An electromagnetic brake needs its winding: about 1,600 ampere-turns when cold, from 24 V DC and at most 4 A.
- It lies in a steel ring groove, 232 mm outside, 154 inside and 19 deep, and is bedded and potted there in epoxy.
- Both ends must leave on the underside, where a channel 8 mm wide takes the joints to the leads.
- It may stay on for a whole shift at 40 °C ambient; insulation for 155 °C.
- It must be insulated from the steel all round.
- 2,000 a year, from our own winding bench.

I wind self-bonding class F copper wire on a split mandrel and bake it solid, so it needs no bobbin, whose walls would take room from the copper. A 0.3 mm epoxy skin insulates it from the groove.

The wire is 0.95, or 1.06 over its enamel. Thirty-four layers of 16 turns take 36.0 by 17.5 mm, with half a turn for the step between layers. With the skin and a little room the ring becomes 229 by 155 and 18.5 high. That leaves 1.5 mm for resin outside, 0.5 inside and 0.5 on top.

The 544 turns are 328 m long and have 8.1 ohms. At 24 V they draw 3 A and give about 1,600 ampere-turns, at 4.2 A/mm². An even number of layers brings the finish back to the side where the start is, so both ends leave underneath.

The part in CadQuery (millimetres):

```python
"""Coil."""

import cadquery as cq

COIL_OD, COIL_ID, COIL_H = 229, 155, 18.5  # over its insulating skin of 0.3 epoxy

coil = cq.Workplane("XY").circle(COIL_OD / 2).circle(COIL_ID / 2).extrude(COIL_H)

result = coil
```
